- Task: keep the back of a servo's circuit board from touching the metal case, and hold the board in place.
- Datum: centre of the board's main area, x along it, y up, millimetres.
- Board: 14 x 10.8, with a tab 9 wide and 3 high on its upper edge, centred at x = -0.5.
- Copper on the back lies within 13 of the main length and within 7 of the tab's width.
- The tab hangs on a flat metal wall, whose lower edge, level with the tab's root, has a 0.15 chamfer. Below it, the wall of a separate cover stands 0.175 further back and must slide past.
- Only the board's own weight and the pull of thin wires act on it, with flight vibration.
- Dry, -10 to 50 °C outside the case.
- One per servo, 10,000 a year.

One piece can do both jobs if it is adhesive on both faces where the tab hangs. I use PET film, die cut to the board's shape, as it insulates and is cheap to cut flat.

The main area is 13 x 10.8 mm and the tab 7 x 3 mm, so the film covers all the copper. It stops 0.5 mm short of the board's ends and 1 mm short of the tab's sides, so a slightly crooked film does not stick out there. Above the wall's chamfer the tab has 7 x 2.85 mm, about 20 mm², of bond to the wall.

The film is 0.25 mm thick. It sets the board's distance from the wall it hangs on, and the cover still slides past the film with 0.175 mm of air. Corners are rounded to 0.5 mm, like the board's, so they do not lift.

CAD program (build123d, mm):

```python
"""Insulating film."""

from build123d import *

BOARD_L = 14
BOARD_H = 10.8
BOARD_R = 0.5
FILM_T = 0.25
TAB_X, TAB_L, TAB_H = -0.5, 9, 3  # the board's tab, by which it hangs on the metal wall
FILM_L, FILM_TAB_L = 13, 7  # covers all copper on the back


def board_plan(length=BOARD_L, tab=TAB_L):
    with BuildSketch() as plan:
        Rectangle(length, BOARD_H)
        with Locations((TAB_X, BOARD_H / 2)):
            Rectangle(tab, 2 * TAB_H)
        fillet(plan.vertices(), BOARD_R)
    return plan.sketch


with BuildPart() as film:
    extrude(board_plan(FILM_L, FILM_TAB_L), FILM_T)

result = film.part
```
